- Gives the first segment of a robot finger a surface that grips.
- The segment is painted cast aluminium, 14.2 mm wide and about 16 mm deep. It can be recessed wherever the sleeve lies; the outside must stay flush, since the next finger is close.
- Distances run along the finger from the knuckle pin. The middle joint's pin is at 32 mm, with a round boss of 3.9 mm radius on each cheek.
- The knuckle bracket turns in a fork that ends at −0.8 mm on the back and 8.2 mm on the palm side. The next segment stops against the back at 35 mm.
- Objects press and drag on the palm side and flanks. It must not creep or peel.
- Dry, with some oil and dust from handled goods.
- 4,000 a year.

A loose sleeve would creep under dragging loads, so this one is pressed and cured directly onto the primed segment. NBR grips and stands the oil.

It is 0.9 mm thick and lies in a recess of the same depth, so the finger stays 14.2 mm wide.

The outline follows what moves at each end. On the back it runs from 2.5 to 33.7 mm, short of the stop face at 35 mm. On the palm side it covers about 9 to 25 mm, clear of the knuckle fork, and its edge curves round the middle joint's bosses. The band closes round the palm side and both flanks, so it holds by its shape as well as by the bond.

The back has an oval window about 24 mm long, 12 mm wide at the knuckle end and 10 mm at the other. The edges are drafted both ways from the middle plane, where the mould parts.

CAD program (CadQuery, mm):

```python
"""Finger sleeve."""

import math
import cadquery as cq

DRAFT = 1.5
KNUCKLE, MIDDLE_JOINT = (0, 2), (32, 3.2)
CRANK = (-5.7, -8)
FIRST_SKIN = [(-10, -11.8, 7.3, 7.15, 5.5), (-5, -11.5, 7.3, 7.15, 5.2), (2, -10.3, 7.3, 7.15, 4.2), (9, -9, 7.4, 7.1, 3.3), (20, -8.1, 7.5, 7.05, 3.2),
              (31, -7.5, 7.7, 6.95, 4.2), (39, -7.3, 7.7, 6.9, 4.4)]
SHOULDER = 35
CRANK_LOBE, CHEEK_R, CHEEK_BOSS_R = 3, 4.4, 3.9
FIRST_SIDE = [(*CRANK, CRANK_LOBE), (3, -10.2, 1), (SHOULDER - 0.5, -10.5, 0.5), (SHOULDER + 1, -1.7, -1), (MIDDLE_JOINT[0] + 0.2, MIDDLE_JOINT[1], CHEEK_R), (27, 9.6, -2), (22.5, 8.2, 1),
              (4.5, 8, 1), (*KNUCKLE, 3.8), (-7.2, -1.4, -3)]
CHEEK_TOP = 7.1
TONGUE_W = 7.5
SLEEVE_T = 0.9
SLEEVE = [(2.5, -13, 1), (33.7, -13, 1), (33.7, -5, 2.5), (28.4, -2, 5), (26.4, 2.6, 8), (23.6, 11, 1), (9.1, 11, 1), (9.1, 0, 6), (2.5, -5, 4)]
SLEEVE_WINDOW = [(7.4, -5.9, 4.6), (31.3, -5.1, 4.9), (31.3, 5.1, 4.9), (7.4, 5.9, 4.6)]  # an oval, drawn from the back


def turned(p, degrees):
    c, s = math.cos(math.radians(degrees)), math.sin(math.radians(degrees))
    return p[0] * c - p[1] * s, p[0] * s + p[1] * c


def plus(a, b):
    return a[0] + b[0], a[1] + b[1]


def heading(a, b):
    return math.degrees(math.atan2(b[1] - a[1], b[0] - a[0]))


def pulleys(corners):
    """The circles (x, y, r) that round the corners of an outline, anticlockwise; r is negative in a hollow corner."""
    if sum(a[0] * b[1] - b[0] * a[1] for a, b in zip(corners, corners[1:] + corners[:1])) < 0:
        corners = corners[::-1]
    count = len(corners)
    ways = [heading(corners[k - 1], corners[k]) for k in range(count)]
    turns = [(ways[(k + 1) % count] - ways[k] + 180) % 360 - 180 for k in range(count)]
    runs = [c[2] * math.tan(math.radians(abs(t)) / 2) for c, t in zip(corners, turns)]
    fits = [min(1, (math.dist(corners[k - 1][:2], corners[k][:2]) - 0.1) / (runs[k - 1] + runs[k])) for k in range(count)]
    circles = []
    for k, corner in enumerate(corners):
        fit = min(fits[k], fits[(k + 1) % count])
        r = math.copysign(corner[2] * fit, turns[k])
        circles.append((*plus(corner, turned((-runs[k] * fit, r), ways[k])), r))
    return circles


def belt(circles, inset=0, z=0):
    """The closed line of straights and arcs that runs round the circles."""
    circles = [(x, y, r - inset) for x, y, r in circles]
    ways = [heading(a, b) - math.degrees(math.asin((b[2] - a[2]) / math.dist(a[:2], b[:2]))) for a, b in zip(circles, circles[1:] + circles[:1])]
    touch = lambda c, way: cq.Vector(*plus(c, turned((0, -c[2]), way)), z)
    edges = []
    for k, circle in enumerate(circles):
        sweep = (ways[k] - ways[k - 1]) % 360 - 360 * (circle[2] < 0)
        edges.append(cq.Edge.makeThreePointArc(*(touch(circle, ways[k - 1] + sweep * f) for f in (0, 0.5, 1))))
        edges.append(cq.Edge.makeLine(touch(circle, ways[k]), touch(circles[(k + 1) % len(circles)], ways[k])))
    return cq.Wire.assembleEdges(edges)


def ridge(circles, half, draft=DRAFT):
    """A prism with draft to both sides of the parting, z = 0."""
    inset = half * math.tan(math.radians(draft))
    return cq.Solid.makeLoft([belt(circles, inset, -half), belt(circles), belt(circles, inset, half)], True)


def post(at, r, z0, z1, draft=DRAFT):
    """A boss or core pin of radius r at z0."""
    height = abs(z1 - z0)
    return cq.Solid.makeCone(r, r - height * math.tan(math.radians(draft)), height, cq.Vector(*at, z0), cq.Vector(0, 0, z1 - z0))


def section(row, slope, squareness):
    x, y0, y1, width, n = row
    y, half, edges, spans = (y0 + y1) / 2, (y1 - y0) / 2, [], 16
    lean, m = min(slope * width, 0.6 * half), 2 + squareness * (n - 2)
    turns = [k * math.pi / 600 for k in range(601)]
    rise = [math.sin(t) ** (2 / m) if 0 < k < 600 else 0 for k, t in enumerate(turns)]
    wide = [math.copysign(abs(math.cos(t)) ** (2 / n), math.cos(t)) if k != 300 else 0 for k, t in enumerate(turns)]
    for high in (width, -width):
        fine = [cq.Vector(x, y + (half - lean * r) * w, high * r) for w, r in zip(wide, rise)]
        run = [0]
        for a, b in zip(fine, fine[1:]):
            run.append(run[-1] + (b - a).Length)
        points, i = [fine[0]], 0
        for k in range(1, spans):
            s = run[-1] * k / spans
            while run[i + 1] <= s:
                i += 1
            points.append(fine[i] + (fine[i + 1] - fine[i]) * ((s - run[i]) / (run[i + 1] - run[i])))
        points.append(fine[-1])
        ways = [cq.Vector(0, -lean, way * high).normalized() * (run[-1] / spans) for way in (1, -1)]
        edges.append(cq.Edge.makeSpline(points, tangents=ways, parameters=list(range(spans + 1)), scale=False))
    return cq.Wire.assembleEdges(edges)


def even(rows, count):
    """Rows at even steps, on curves that pass through the given ones and never overshoot them."""
    steps = [math.hypot(b[0] - a[0], max(abs(v - u) for u, v in zip(a[1:4], b[1:4]))) for a, b in zip(rows, rows[1:])]
    rates = [[(v - u) / h for u, v in zip(a, b)] for a, b, h in zip(rows, rows[1:], steps)]
    slopes = [rates[0], *([2 * p * q / (p + q) if p * q > 0 else 0 for p, q in zip(a, b)] for a, b in zip(rates, rates[1:])), rates[-1]]
    out = []
    for i in range(count):
        s, k = i * sum(steps) / (count - 1), 0
        while k < len(steps) - 1 and s > steps[k]:
            s, k = s - steps[k], k + 1
        t, h = s / steps[k], steps[k]
        out.append([(1 + 2 * t) * (1 - t) ** 2 * a + t * (1 - t) ** 2 * h * p + t * t * (3 - 2 * t) * b + t * t * (t - 1) * h * q
                    for a, b, p, q in zip(rows[k], rows[k + 1], slopes[k], slopes[k + 1])])
    return out


def stations(rows, wall, count):
    """Even rows, moved in by a wall."""
    rows = even(rows, count)
    near = [(rows[max(k - 1, 0)], rows[min(k + 1, count - 1)]) for k in range(count)]
    thick = lambda k, i: wall * math.hypot(1, (near[k][1][i] - near[k][0][i]) / (near[k][1][0] - near[k][0][0]))
    return [(r[0], r[1] + thick(k, 1), r[2] - thick(k, 2), r[3] - thick(k, 3), r[4]) for k, r in enumerate(rows)]


def body(rows, wall=0, squareness=0.6, count=18):
    """A smooth solid along X, with draft from z = 0. With a wall: what lies that far inside."""
    return cq.Solid.makeLoft([section(r, math.tan(math.radians(DRAFT)), squareness) for r in stations(rows, wall, count)])


def first_skin():
    """Segment and sleeve together."""
    skin = cq.Workplane(obj=body(FIRST_SKIN))
    for side in (1, -1):
        skin = skin.union(cq.Workplane(obj=post(MIDDLE_JOINT, CHEEK_BOSS_R, side * TONGUE_W / 2, side * CHEEK_TOP)), clean=False)
    return skin.intersect(cq.Workplane(obj=ridge(FIRST_SIDE, 8)), clean=False)


def sleeve_zone():
    back = cq.Location(cq.Plane.XZ(origin=(0, -1, 0)))
    window = cq.Solid.extrudeLinear(belt(pulleys(SLEEVE_WINDOW)).moved(back), [], cq.Vector(0, -14, 0))
    return (
        cq.Workplane(obj=ridge(pulleys(SLEEVE), 9, -DRAFT))
        .cut(cq.Workplane(obj=window), clean=False)
        .cut(cq.Workplane(obj=body(FIRST_SKIN, SLEEVE_T)), clean=False)
    )


result = first_skin().intersect(sleeve_zone(), clean=False)
```
